This is the front and only frame of a 1U rack panel that holds four six-port socket modules. Measure from the centre of its front face.

- Rack: 482.6 mm wide, 1U high, M6 screws on 465.1 x 31.75 mm centres. Everything behind the ears passes a 450 mm opening.
- Modules sit at 111 mm pitch. Each puts a face 94.4 x 15.9 mm through from behind, and its ribs bear on the back of the plate up to 18.5 mm above and below centre.
- Two 5 mm studs per module, tapped M3 and with 6.5 mm collars, stand on the back at ±51.5 mm from the module's centre.
- Each module's rear cover is 43.2 mm high and starts 14 mm behind the front. Its tongues, 94.4 mm wide and 1.6 mm thick, reach forward to 12.4 mm at top and bottom.

The worst load is 150 N forward at mid-span. Dry rooms; black; 50,000 a year.

Bending decides the section. 150 N over 465.1 mm gives 17,400 N mm, and a flat 1.6 mm sheet would see over 900 MPa even without windows. I fold both long edges back to 13.5 mm. Through a window the stress is then about 153 MPa, just above the yield of the softest DC01, so soft coil has to be tested.

The steel is DC01, 1.6 mm, from a progressive die, then powder coated. All folds share a 0.8 mm inside radius. The body is 444 mm wide to pass the rack. The ears stay flat and 43.7 mm high, with 12.4 x 7.8 mm slots that give the M6 screws some play. If the folds ran straight into the flat ears, the sheet would tear there, so both ends of each fold have a relief in the body, 1.6 mm wide beside the ear and cut from the edge in to 18.7 mm from the centre line, which is 0.5 mm past the bend. The 37.4 mm of flat sheet left between the reliefs sees only about 57 MPa, as it is within 12.2 mm of the screws' centres.

The windows are 95 x 16.3 mm, which leaves 0.3 mm at each end of a module's face and 0.2 mm above and below, less the coat. Notches 95 mm wide and 1.5 mm deep let the tongues in with 0.4 mm to spare. Their corners are rounded to 0.8 mm, because the flange edge carries the highest stress.

The model, in CadQuery:

```python
"""Faceplate."""

import cadquery as cq

WIDTH, HEIGHT, SHEET, CORNER_R = 482.6, 43.7, 1.6, 0.8
SLOTS_X, SLOTS_Y, SLOT_L, SLOT_W = 465.1, 31.75, 12.4, 7.8
BODY_W, BODY_H, BEND_R = 444, 43.2, 0.8
FLANGE_Z, NOTCH_Z, NOTCH_R = 13.5, 12, 0.8
RELIEF_W, RELIEF_L = 1.6, BEND_R + SHEET + 0.5  # from the body's edge to 0.5 past the bend
MODULES, MODULE_PITCH, WINDOW_W, WINDOW_H = 4, 111, 95, 16.3

ON_BASE = (True, True, False)

channel = (
    cq.Workplane("XY")
    .box(BODY_W, BODY_H, FLANGE_Z, centered=ON_BASE)
    .edges("|X and <Z")
    .fillet(BEND_R + SHEET)
)
cavity = (
    cq.Workplane("XY", origin=(0, 0, SHEET))
    .box(BODY_W, BODY_H - 2 * SHEET, FLANGE_Z, centered=ON_BASE)
    .edges("|X and <Z")
    .fillet(BEND_R)
)

# Reliefs part the ends of the folds from the flat ears
reliefs = (
    cq.Workplane("XY")
    .rarray(BODY_W, BODY_H, 2, 2)
    .rect(2 * RELIEF_W, 2 * RELIEF_L)
    .extrude(FLANGE_Z)
)

ears = (
    cq.Workplane("XY")
    .box(WIDTH, HEIGHT, SHEET, centered=ON_BASE)
    .edges("|Z")
    .fillet(CORNER_R)
    .cut(cq.Workplane("XY").box(BODY_W, HEIGHT, SHEET, centered=ON_BASE))
)

slots = (
    cq.Workplane("XY")
    .rarray(SLOTS_X, SLOTS_Y, 2, 2)
    .slot2D(SLOT_L, SLOT_W)
    .extrude(SHEET)
)
windows = (
    cq.Workplane("XY")
    .rarray(MODULE_PITCH, 1, MODULES, 1)
    .rect(WINDOW_W, WINDOW_H)
    .extrude(SHEET)
)
notches = (
    cq.Workplane("XY", origin=(0, 0, NOTCH_Z))
    .rarray(MODULE_PITCH, 1, MODULES, 1)
    .box(WINDOW_W, 2 * HEIGHT, FLANGE_Z, centered=ON_BASE)
    .edges("|Y and <Z")
    .fillet(NOTCH_R)
)

result = channel.cut(cavity).cut(reliefs).union(ears).cut(slots).cut(windows).cut(notches)
```
